- Two of these carry the pin of a cable pulley at the top of a moving mast.
- Datum: the pin's axis, with y to the rear and z up.
- The pin is 24.96 across, and its clips leave 52.4 mm between them. The pulley's hub is 30 wide and wants 1 mm of air on each side.
- What they hang from: the steel top plate of the mast, whose front edge is an upright face at y = 35, from z = 83 to 108.
- Keep free: the path of a 25 mm pin that is drawn out sideways for service, parallel to the axis, at y = 40, z = 23.
- Load: an 8 mm cable with up to 65 N in each strand, so 130 N on the pin.
- The pulley must run square to its cable. 400 lugs a year.

The load is tiny, so the neighbours set the sizes. Between the clips there is room for 32 mm of hub and air plus two lugs of 10 mm, and that is the plate thickness.

The lug is laser-cut from S355 and welded to the front edge of the mast's top plate, along a face 17 mm high. From there it hangs down in front. Round the pin it is 48 wide, which leaves 11.5 mm of steel beside the 25 hole. Its rear edge stays at y = 24, so the other pin, which reaches forward to y = 27.5, passes with 3.5 mm to spare. Only above that path does the lug step back to meet the plate.

The holes are drilled and reamed in line after the pair is welded on. This keeps the pin straight, whatever the weld has pulled.

CAD program (build123d, mm):

```python
"""Pulley lug."""

import math
from functools import cache
from build123d import *

RAIL_REAR = 10
INNER_TOP = 2000
YOKE_T = 25
CROWN_Z = INNER_TOP - YOKE_T
SHEAVE_LUG_T = 10
PULLEY_Y = -25
PULLEY_Z = 1892
CUT = Mode.SUBTRACT


def side(x=0):
    """Sketch in y, z; extrudes toward +x."""
    return Plane.YZ.offset(x)


def corner(a, b, c, r):
    """Start, middle, end and centre of the arc that rounds the corner b."""
    p, q = (a - b).normalized(), (c - b).normalized()
    half, inward = math.acos(p.dot(q)) / 2, (p + q).normalized()
    centre = b + inward * (r / math.sin(half))
    return b + p * (r / math.tan(half)), centre - inward * r, b + q * (r / math.tan(half)), centre


def outline(*points, mode=Mode.ADD):
    """A closed outline; a third number rounds that corner."""
    spots = [Vector(p[0], p[1]) for p in points]
    turns = [corner(spots[k - 1], spots[k], spots[(k + 1) % len(spots)], p[2])[:3] if p[2:] else (spots[k],) for k, p in enumerate(points)]
    edges = []
    for here, ahead in zip(turns, turns[1:] + turns[:1]):
        if len(here) == 3:
            edges.append(Edge.make_three_point_arc(*here))
        if (ahead[0] - here[-1]).length > 1e-6:
            edges.append(Edge.make_line(here[-1], ahead[0]))
    add(Face(Wire(edges)), mode=mode)


def holes(d, points):
    with Locations(*points):
        Circle(d / 2, mode=CUT)


@cache
def make_pulley_lug():
    """Hangs from the front edge of the mast's top plate (CROWN_Z is its underside), clear of the way by which the other pin comes out"""
    back, rise = RAIL_REAR - PULLEY_Y, CROWN_Z - PULLEY_Z
    with BuildPart() as lug:
        with BuildSketch(side(-SHEAVE_LUG_T / 2)):
            outline((-24, -24, 22), (24, -24, 22), (24, rise - 20), (back, rise), (back, rise + YOKE_T - 8), (0, rise + YOKE_T - 8, 15), (-24, 20, 30))
            holes(25, [(0, 0)])
        extrude(amount=SHEAVE_LUG_T)
    return lug.part


result = make_pulley_lug()
```
